The encoder at the back of the motor needs a closed cover that also carries its receptacle, pointing upward. It must keep out coolant spray and stand a knock.

Datum: the rear shield's machined face and the shaft's axis. A round pad, 70 mm across and 2 mm high, is there to centre you, with four M4 threads on a 61 mm square around it. A gasket under your rim ends at 0.8 mm. The encoder is 48 mm across and reaches 30 mm back; its plug and wires need 36 mm.

The receptacle has a 38.1 mm square flange, four M3 x 8 sealing screws, each with an O-ring under its head, on a 29.4 mm square, and a 28.6 mm barrel. Flange and gasket take up 3.5 mm under the screw heads. Barrel and solder cups reach 10 mm below the flange and must stay clear of the encoder. You have 60 mm behind the face. Quantity: 12,000 a year.

A deep cup with a flange and a thick threaded seat suits die casting, so it is A380, with 3 mm walls at the mouth and slight draft, painted.

The mouth is 70.5 mm across and drops over the 70 mm pad with 0.5 mm play. The cover is 42 mm long and 39 mm deep inside, which leaves almost 4 mm behind the wires. An 82 mm square flange, 4 mm thick, takes the four M4 screws outside the cup.

For the receptacle the cup grows a tower, 44 mm wide, with a seat milled flat 46 mm above the axis. The solder cups then end about 13 mm above the encoder. The seat is centred 20.5 mm behind the rim, so the 38.1 mm flange fits within the cover's length.

The tower's roof is 4 to 5 mm thick at the M3 holes, which go right through, so each screw has at least 4 mm to hold in. A 29.2 mm hole passes the barrel. The rim is milled too, for the gasket.

The part in build123d (millimetres):

```python
"""Encoder cover.

z = 0 is its milled rim, 0.8 mm behind the rear shield's face; z runs rearward along the shaft's axis, and y upward.
"""

import functools
import math
from build123d import *

STOCK = 0.6
INNER_DRAFT = 3
CLEARANCE = {3: 3.4, 4: 4.5}
PAD_D = 70
COVER_D, COVER_L, COVER_WALL, COVER_PLAY = 76.5, 42, 3, 0.5
COVER_FLANGE, COVER_FLANGE_T, COVER_FLANGE_R = 82, 4, 10
COVER_SCREWS = 61
TOWER_W, TOWER_TOP, TOWER_ROOF = 44, 46, 5
SIGNAL_AT = 20.5
SIGNAL = dict(thread=31.75, rim=29.6, bore=27.2, flange=38.1, holes=29.4, back=28.6, length=19.05)
SIGNAL_HOLE_D = SIGNAL["back"] + 0.6


def turned(point, degrees):
    c, s = math.cos(math.radians(degrees)), math.sin(math.radians(degrees))
    return (point[0] * c - point[1] * s, point[0] * s + point[1] * c, *point[2:])


def around(point, count, start=0):
    return [turned(point, start + 360 * k / count) for k in range(count)]


def square_of(pitch):
    return around((pitch / 2, pitch / 2), 4)


def cup_outline(d, width, top, radius, z=0):
    """The cover's section: a circle with the receptacle's tower on top."""
    with BuildSketch(Plane.XY.offset(z)) as outline:
        Circle(d / 2)
        Rectangle(width, top, align=(Align.CENTER, Align.MIN))
        fillet(outline.vertices().filter_by(lambda v: v.Y > 1), radius)
    return outline.sketch


def cover_mouth(z=0):
    return cup_outline(PAD_D + COVER_PLAY, TOWER_W - 2 * COVER_WALL, TOWER_TOP - TOWER_ROOF + 1, 2.5, z)


@functools.cache
def cover_casting():
    """The cover before machining, with stock on its rim and on the tower's seat."""
    with BuildPart() as room:
        extrude(cover_mouth(-STOCK), COVER_L - COVER_WALL + STOCK, taper=1.6)
        fillet(room.edges().group_by(Axis.Z)[-1], 1)
    with BuildPart() as cover:
        extrude(cup_outline(COVER_D, TOWER_W, TOWER_TOP + 2 * STOCK, 2.5, -STOCK), COVER_L + STOCK, taper=1.2)
        fillet(cover.edges().group_by(Axis.Z)[-1], 1.2)
        with BuildSketch(Plane.XY.offset(-STOCK)):
            RectangleRounded(COVER_FLANGE, COVER_FLANGE, COVER_FLANGE_R)
        extrude(amount=COVER_FLANGE_T + STOCK, taper=INNER_DRAFT)
        add(room.part, mode=Mode.SUBTRACT)
    return cover.part


seat = Plane((0, TOWER_TOP, SIGNAL_AT), x_dir=(1, 0, 0), z_dir=(0, 1, 0))
with BuildPart() as cover:
    add(cover_casting())
    split(bisect_by=Plane.XY)
    split(bisect_by=seat, keep=Keep.BOTTOM)
    with Locations(square_of(COVER_SCREWS)):
        Hole(CLEARANCE[4] / 2)
    with BuildSketch(seat):
        Circle(SIGNAL_HOLE_D / 2)
        with Locations(square_of(SIGNAL["holes"])):
            Circle(3 / 2)
    extrude(amount=-TOWER_ROOF - 1.5, mode=Mode.SUBTRACT)

result = cover.part
```
